Warm nitrogen is blown into a cryopump to drive out the gas it has trapped. This part brings the nitrogen from the user's line to the space inside the pump's cold shield. Levels are from the upper face of the pump's base.

- User's line: a fitting for 6.35 mm tube, which needs at least 15 mm of straight end.
- Riser on the base: its roof, from 60 to 66 mm up, has a 6.4 mm hole that holds this part and is sealed to it.
- Shield: its closed end lies 161 to 162.4 mm down, with a 10 mm hole on the same axis. It runs at 65 to 80 K and must not be touched.
- Cold array: its top is 181.7 mm down. The gas must come out between shield and array.
- While the pump runs: high vacuum in the bore and round the lower part, air round the upper end, so the joint to the user's line must be vacuum-tight. During a purge: nitrogen at up to 70 °C in the bore.
- Make 600 a year.

All the interfaces lie on one axis, so a straight tube does the job. I saw it from 6.35 mm stock in 304, which the user's fitting takes directly and which can be welded to the riser. The wall is 0.9 mm, leaving a 4.55 mm bore.

Length follows from the two ends. The lower end is 174 mm below the base's face: about 12 mm past the shield, so that the nitrogen is released inside it, and 7.7 mm short of the array. The upper end stands at 86 mm, 20 mm above the riser's roof, which gives the fitting its 15 mm with some to spare. Together that is 260 mm.

In the shield's hole the tube has (10 - 6.35) / 2 = 1.8 mm clear all round. It must be welded upright, because a tube at room temperature that touched the shield would feed heat into it.

The part in OpenSCAD (millimetres):

```openscad
// Purge tube, upright. z = 0 is its lower end, 174 mm below the upper face of the pump's base.

$fn = 96;

PURGE_D = 6.35;
PURGE_WALL = 0.9;
PURGE_L = 260;

eps = 0.01;

d = PURGE_D;
bore = PURGE_D - 2 * PURGE_WALL;
length = PURGE_L;

difference() {
    cylinder(d = d, h = length);
    translate([0, 0, -eps])
        cylinder(d = bore, h = length + 2 * eps);
}
```
